This is the fixed body of a hand-operated toggle clamp; 20,000 are needed a year. Positions are (rearward, up) in mm from the front mounting bolt.
- Sits astride a 6 mm fixture tongue, on two M6 or 1/4 inch bolts 19.1 mm apart.
- Handle pivot at (-1, 25): a hardened sleeve, 8 mm across, through the full width. It is pulled up with 3.7 kN.
- Arm pivot at (24.5, 49.5): a rivet with a 6 mm neck on the near side and a 5 mm tenon on the far side. It is pushed down with 3.0 kN.
- Stop pin, 8 mm, at (23, 24.7).
- The arm's tails, 6 mm thick together, swing up 115 degrees from level inside the base, with 0.2 mm of play each side. Their end has a radius of 8 mm.
- The handle's legs pass outside, 12.8 mm apart.
- A link as wide as the base comes down to 42.5 mm above the bolt.
- The front bolt carries 4.5 kN. Cutting oil is present.

The tongue and the arm's tails are both 6 mm thick, so one gap of 6.4 mm serves both. I fold the base from 3 mm S355 strip, which makes it 12.4 mm wide and leaves 0.2 mm to each handle leg.

The fold goes behind the arm pivot, 25.5 to 41.8 mm up, where it joins the cheeks without blocking the arm's swing. Its inside radius is 2.4 mm, only 0.8 of the thickness, so the strip must be the cold-forming grade, S355MC. The front shelf stops at 41.8 mm, 0.7 mm under the link.

The front bolt bears on the metal below its hole, where 3.05 mm is left. Four shear planes of 3 × 3.05 mm carry 4.5 kN at about 124 MPa, which S355 takes. The 7.1 mm holes accept both bolt sizes.

A die pierces, trims and folds the piece. Pivot and stop holes are finished in line afterwards, so that folding errors do not tilt the pins. The oil does not attack steel; zinc plating protects it from rust.

CAD program (CadQuery, mm):

```python
"""Base."""

from math import radians, sin, tan
import cadquery as cq

T = 3  # cold-rolled strip, within 0.08
PLAY = 0.2  # each side of a moving piece; the rivets' shoulders keep it
GAP = 2 * (T + PLAY)  # inside base and link; the base takes a 6 mm tongue of the fixture
CHEEK = GAP / 2 + T  # their outer faces
P1 = (-1, 25)  # handle on base
P4 = (24.5, 49.5)  # arm in base
STOP = (23, 24.7)  # the arm opens 115 degrees
PIVOT_D = 6
TENON_D = 5
BUSH_D = 8
STOP_D = 8
MOUNT_D, MOUNT_PITCH = 7.1, 19.1  # for M6 or 1/4 inch bolts
FOOT_END, FOOT_R = 8, 7
FOOT_DEPTH = 6.6  # leaves one thickness under the holes
NOSE_X, NOSE_Z, WAIST_Z, SHELF_Z, EAR_SLOPE = -11.7, 24, 14.5, 41.8, 35
EAR_R, BASE_FOLD_R = 6.5, 2.4  # the ear ends where a bend of 0.8 T begins
BACK_X = P4[0] + EAR_R  # where the fold begins
BACK_Z = (25.5, SHELF_Z)
HAUNCH, HAUNCH_Z = (29.5, 24.3), 16  # metal behind the stop pin
EAR_CORNER = P4[1] + EAR_R * tan(radians(45 + EAR_SLOPE / 2))
SHELF_END = BACK_X - (EAR_CORNER - SHELF_Z) / tan(radians(EAR_SLOPE))
BASE_OUTLINE = [
    (BACK_X, BACK_Z[1], 0), (BACK_X, EAR_CORNER, EAR_R), (SHELF_END, SHELF_Z, 6), (NOSE_X, SHELF_Z, 2),
    (NOSE_X, NOSE_Z, 3), (-FOOT_END, WAIST_Z, 3), (-FOOT_END, -FOOT_DEPTH, FOOT_R), (MOUNT_PITCH + FOOT_END, -FOOT_DEPTH, FOOT_R),
    (MOUNT_PITCH + FOOT_END, HAUNCH_Z, 6), (*HAUNCH, 1.5), (BACK_X, BACK_Z[0], 0)]


def outline(corners):
    """A cheek from corners (x, z, radius)."""
    plate = cq.Workplane("XZ").workplane(offset=GAP / 2).polyline([c[:2] for c in corners]).close().extrude(T)
    for x, z, r in corners:
        if r:
            plate = plate.edges(cq.selectors.NearestToPointSelector((x, -GAP / 2 - T / 2, z))).fillet(r)
    return plate


def fold(x, r, z_from, z_to):
    """The web and two bends that join a pair of cheeks at x."""
    outer = r + T
    flat = CHEEK - outer  # half the flat of the web
    s = sin(radians(45))
    return (
        cq.Workplane("XY", origin=(x, 0, z_from))
        .moveTo(0, -CHEEK)
        .threePointArc((outer * s, -flat - outer * s), (outer, -flat))
        .lineTo(outer, flat)
        .threePointArc((outer * s, flat + outer * s), (0, CHEEK))
        .lineTo(0, GAP / 2)
        .threePointArc((r * s, flat + r * s), (r, flat))
        .lineTo(r, -flat)
        .threePointArc((r * s, -flat - r * s), (0, -GAP / 2))
        .close()
        .extrude(z_to - z_from)
    )


cheek = outline(BASE_OUTLINE)
for place, d in (((0, 0), MOUNT_D), ((MOUNT_PITCH, 0), MOUNT_D), (P1, BUSH_D), (P4, TENON_D), (STOP, STOP_D)):
    cheek = cheek.cut(cq.Workplane("XZ").moveTo(*place).circle(d / 2).extrude(2 * CHEEK))

base = cheek.mirror("XZ", union=True).union(fold(BACK_X, BASE_FOLD_R, *BACK_Z))
# the near cheek takes the rivet's neck
base = base.cut(cq.Workplane("XZ").workplane(offset=GAP / 2).moveTo(*P4).circle(PIVOT_D / 2).extrude(2 * T))

result = base
```
